- Closes the cell bay under a toy robot's base. Only a tool may open it, and its screw must not get lost.
- Datum: axis of an M2.5 nut in the base, at the underside; y forward, z up.
- Recess in the base: 1.8 mm deep, 66.5 mm wide from y = 4.2 to 68.2, with an ear 11.5 mm wide running back to y = −5.2.
- Behind the recess's front edge, at x = ±12: two pockets 8.4 mm wide, 3.7 mm deep forward, from z = 2 to 5. The openings to them are 10 mm wide.
- Four AA cells lie along y; the thickest reach down to z = 2.25. Their bay opens into the recess, 59 mm wide from y = 6 to 63.
- The screw is a captive M2.5 type with a 5 mm retaining washer on its neck. Over the recess the base has room for this washer, 5.3 mm across and 0.5 mm deep.
- Carries four cells of 23 g, also in drops from 0.9 m.
- Indoor use; 100,000 a year.

The recess and a single nut suggest a plate that hooks in at the front and is screwed at the back. I mould it in ABS, which takes the drops, 1.8 mm thick so that it lies flush.

Two toes, 8 mm wide, reach 2.2 mm forward into the pockets. They start 0.45 mm above the plate's inner face, at z = 2.25, and so clear the 2 mm floor by 0.25 mm. They stand free of the plate, so the mould needs no slide.

The plate swings in on these toes. It narrows toward its outer face, by 4° at each edge, which leaves room as it tilts.

An 11 mm ear carries the 2.9 mm screw hole. The hole passes the M2.5 thread but not the washer, which keeps the screw with the hatch.

Two cross ribs, 0.45 mm high, reach z = 2.25 and just meet the thickest cells, so these have little play: about the 0.25 mm by which the toes can sink. Thinner cells have more, and can rattle a little.

CAD program (CadQuery, mm):

```python
"""Hatch, in the base's coordinates: the brief's datum lies at (0, -7.5, 18)."""

import cadquery as cq

SCREWS = {2.6: (2.0, 2.9, 5.4, 5.6), 2.2: (1.7, 2.4, 4.6, 4.7)}
FLOOR_Z = 18
BAY_HALF = 29.6
BAY_REAR = -1.5
BAY_FRONT = 55.5
HATCH_HALF, HATCH_REAR, HATCH_FRONT, HATCH_T = 33, -3, 60.5, 1.8
HATCH_SCREW, HATCH_LUG = (0, -7.5), 11
HATCH_TABS = (-12, 12)


def hatch_plan(plane):
    """The plate's outline with its screw lug, corners rounded."""
    r = HATCH_LUG / 2
    lug_rear = HATCH_SCREW[1] - r + 0.5
    tip, neck, corner = r - 0.2, 1.5, 2
    return (
        plane.moveTo(tip - r, lug_rear)
        .lineTo(r - tip, lug_rear)
        .tangentArcPoint((tip, tip))
        .lineTo(r, HATCH_REAR - neck)
        .tangentArcPoint((neck, neck))
        .lineTo(HATCH_HALF - corner, HATCH_REAR)
        .tangentArcPoint((corner, corner))
        .lineTo(HATCH_HALF, HATCH_FRONT - corner)
        .tangentArcPoint((-corner, corner))
        .lineTo(corner - HATCH_HALF, HATCH_FRONT)
        .tangentArcPoint((-corner, -corner))
        .lineTo(-HATCH_HALF, HATCH_REAR + corner)
        .tangentArcPoint((corner, -corner))
        .lineTo(-r - neck, HATCH_REAR)
        .tangentArcPoint((neck, -neck))
        .lineTo(-r, lug_rear + tip)
        .tangentArcPoint((tip, -tip))
        .close()
    )


top = FLOOR_Z + HATCH_T
hatch = hatch_plan(cq.Workplane("XY", origin=(0, 0, top))).extrude(-HATCH_T, taper=4)

tab = (
    cq.Workplane("YZ")
    .polyline([
        (HATCH_FRONT - 2, top),
        (HATCH_FRONT, top),
        (HATCH_FRONT, top + 0.45),
        (HATCH_FRONT + 2.2, top + 0.45),
        (HATCH_FRONT + 2.2, top + 1.8),
        (HATCH_FRONT - 2, top + 1.8),
    ])
    .close()
    .extrude(4, both=True)
)
for x in HATCH_TABS:
    hatch = hatch.union(tab.translate((x, 0, 0)))

# ribs under the cells
ribs = (
    cq.Workplane("XY", origin=(0, 0, top - 0.5))
    .pushPoints([(0, BAY_REAR + 14), (0, BAY_FRONT - 14)])
    .rect(2 * (BAY_HALF - 2), 1.2)
    .extrude(0.95)
)
hatch = hatch.union(ribs)

hatch = hatch.pushPoints([HATCH_SCREW]).hole(SCREWS[2.6][1], HATCH_T + 1)

result = hatch
```
